This is the fixed frame of a balance's weighing cell; everything that moves hangs from it. 20,000 a year, used at 10 to 30 °C. Datum: z 0 on the base's pads, y 0 at the lever's pivot, y to the rear.

- Base: three 9.5 mm pads with M4 screws from below, at (±11, 12) and (0, 73).
- Two pivot flexures: front-facing seats at y 0.4, M3 at x ±17, z 35. Together they carry 7 N.
- Two guides: seats at z −1 (from below) and z 40 (from above), starting at y 61, M3 at x ±26, y 65.5. Each upper seat needs fine height adjustment, in steps of microns.
- Magnet pot: 40 across, 14.5 high, axis at y 45, base at z 5.5, M4 countersunk screw from below.
- Lever: z 23 to 29, 44 wide from y 0.4 to 6.4 and up to 18 wide within the frame. It goes in from above, together with the pot.
- Stop screw: M4, 6 mm head, at (8, 71.5), its spring seated at z 17.
- Sensor board: at y 82, M3 at (x, z) −18, 13.5 and 18, 28.

All the seats must keep their places relative to each other, so I make the frame in one piece. An extruded 6061 section gives the U of pier, 5 mm bed and column. It is sawn into 64 mm slices, then milled and drilled.

A slot 24 mm wide, open at the top, lets the lever drop in and clears the stop screw's head by 1 mm. Pier and rear ledge are 45 mm apart, so the 40 mm pot passes between them and then moves back under the ledge.

The slot also parts the upper guide's seat into two tongues, 4 mm thick, each on a 3 mm neck. A screw pressing through a spring bends each tongue by an estimated 0.005 mm a turn, still to be measured. It can only press the tongue down, so a seat milled at z 40 could not be raised if it came out low. Both are therefore milled 0.03 mm higher, to z 40.03: about six turns bring them to z 40, and each can be set either way from there.

The feet lie in one plane on three pads, so the screws cannot twist the frame. The rear foot is therefore sunk 1 mm between the lower guide's seats. Two 2.5 mm holes in one side take the pins of the assembly fixture, which spares the thin flexures until the last screw is tight.

The model, in CadQuery:

```python
"""Cell frame. The brief's datum, y 0 and z 0, lies at y 51 and z 21 here."""

import cadquery as cq

SIDES = (-1, 1)
PITCH = {3: 0.5, 4: 0.7, 5: 0.8, 6: 1}
CELL_W, GUIDE_ZS = 64, (20, 61)
FLEX_T = 0.8
LOAD_Y, SHORT_ARM, LONG_ARM = 46, 5, 45
PIVOT_Y = LOAD_Y + SHORT_ARM
SEAT_Y = PIVOT_Y + FLEX_T / 2
COIL_Y = PIVOT_Y + LONG_ARM
PIER_YS, ANCHOR_Y, COLUMN_YS, SENSOR_Y = (59, 67), 112, (119, 130), 133
FOOT_Z, BED_ZS, SEAT_ZS, SENSOR_PAD_Z, SLOT_W, SLOT_Z = 21, (21.5, 26.5), (52, 60), 30, 24, 38
LEDGE_ZS = (48, 54)
TONGUE_Z = 57
TONGUE_ROOT = 127
CORNER_X = 16.5
CORNER_BIAS = 0.03  # the corner load screws only press the tongues down, so their seats are milled this much high
GUIDE_X = 26
PAD = 9
GUIDE_YS = (LOAD_Y - PAD / 2, ANCHOR_Y + PAD / 2)
FOOT_H = 8.5
FOOT_W = 14
SEAT_THREAD = 6.5
CELL_SCREWS = [*[(s * 11, sum(PIER_YS) / 2, FOOT_Z) for s in SIDES], (0, 124, FOOT_Z)]  # the frame stands on three pads in one plane
LEVER_Z = 47
PIVOT_X = 17
PIVOT_PITCH = 9
NOSE_Z = LEVER_Z + PIVOT_PITCH
STOP_AT = (8, 122.5)
SENSOR_SCREWS = [(18, -12.5), (-18, 2)]
POT_SINK = 9
JIG_D = 2.5
JIG_DEPTH = 6
FRAME_JIG = [(63, 42), (125, 42)]


def tapped(at, along, d, length):
    """A blind tapped hole, drilled three pitches past its thread."""
    core, depth = (d - PITCH[d]) / 2, length + 3 * PITCH[d]
    return turned([(0, 0), (d / 2, 0), (d / 2, length), (core, length), (core, depth), (0, depth + 0.6 * core)], at, along)


def drilled(at, along, d, depth):
    return turned([(0, 0), (d / 2, 0), (d / 2, depth), (0, depth + 0.3 * d)], at, along)


def turned(profile, at, along):
    """Radius and height, revolved about the axis that leaves the point in that direction."""
    part = cq.Workplane("XZ").polyline(profile).close().revolve(360, (0, 0), (0, 1))
    return cq.Workplane(obj=part.val().moved(cq.Plane(at, normal=along).location))


def frame_section():
    """The cell frame's U-shaped extrusion (y, z): pier, bed and column."""
    (low, high), (p0, p1), (y0, y1), (bed, bed_top), (ledge, ledge_top), (seat, seat_top) = GUIDE_ZS, PIER_YS, COLUMN_YS, BED_ZS, LEDGE_ZS, SEAT_ZS
    return [(p0, FOOT_Z), (p1, FOOT_Z), (p1, bed), (ANCHOR_Y, bed), (ANCHOR_Y, low), (y1, low), (y1, SENSOR_PAD_Z), (SENSOR_Y, SENSOR_PAD_Z),
            (SENSOR_Y, ledge_top), (y1, ledge_top), (y1, high + CORNER_BIAS), (ANCHOR_Y, high + CORNER_BIAS), (ANCHOR_Y, TONGUE_Z), (TONGUE_ROOT, TONGUE_Z), (TONGUE_ROOT, ledge_top),
            (ANCHOR_Y, ledge_top), (ANCHOR_Y, ledge), (y0, ledge), (y0, bed_top), (p1, bed_top), (p1, seat_top), (SEAT_Y, seat_top), (SEAT_Y, seat), (p0, seat)]


SENSOR = cq.Plane((0, SENSOR_Y, LEVER_Z), xDir=(-1, 0, 0), normal=(0, 1, 0))
SENSOR_TAPS = [SENSOR.toWorldCoords(p).toTuple() for p in SENSOR_SCREWS]


def make_cell_frame():
    low, high = GUIDE_ZS
    frame = cq.Workplane("YZ").polyline(frame_section()).close().extrude(CELL_W / 2, both=True)

    # the lever is lowered into the slot, which also parts the two tongues
    slot = cq.Workplane("XY", origin=(-SLOT_W / 2, SEAT_Y - 1, SLOT_Z)).box(
        SLOT_W, SENSOR_Y - SEAT_Y + 2, high + 1 - SLOT_Z, centered=False
    )
    # the rear foot is sunk between the lower guide's seats, level with the front one
    sink = cq.Workplane("XY", origin=(-FOOT_W / 2, ANCHOR_Y, low)).box(
        FOOT_W, COLUMN_YS[1] - ANCHOR_Y, FOOT_Z - low, centered=False
    )
    frame = frame.cut(slot).cut(sink)

    for s in SIDES:
        guide_holes = (
            cq.Workplane("XY")
            .pushPoints([(s * GUIDE_X, GUIDE_YS[1], high), (s * CORNER_X, GUIDE_YS[1], LEDGE_ZS[0]), (s * GUIDE_X, GUIDE_YS[1], low)])
            .cylinder(2 * 6.8, 1.5)
        )
        corner_hole = cq.Workplane("XY", origin=(s * CORNER_X, GUIDE_YS[1], high)).cylinder(2 * 5, 1.7)
        frame = frame.cut(guide_holes).cut(corner_hole)
        frame = frame.cut(tapped((s * PIVOT_X, SEAT_Y, NOSE_Z), (0, 1, 0), 3, SEAT_THREAD))

    frame = frame.cut(tapped((*STOP_AT, SLOT_Z), (0, 0, -1), 4, FOOT_H))

    under_bed = cq.Workplane(cq.Plane((0, COIL_Y, BED_ZS[0]), xDir=(1, 0, 0), normal=(0, 0, -1)))
    frame = frame.copyWorkplane(under_bed).pushPoints([(0, 0)]).cskHole(2 * 2.25, POT_SINK, 90, 6)

    for p in CELL_SCREWS:
        frame = frame.cut(tapped(p, (0, 0, 1), 4, FOOT_H))
    for p in SENSOR_TAPS:
        frame = frame.cut(tapped(p, (0, -1, 0), 3, SEAT_THREAD))
    for y, z in FRAME_JIG:
        frame = frame.cut(drilled((CELL_W / 2, y, z), (-1, 0, 0), JIG_D, JIG_DEPTH))
    return frame


result = make_cell_frame()
```
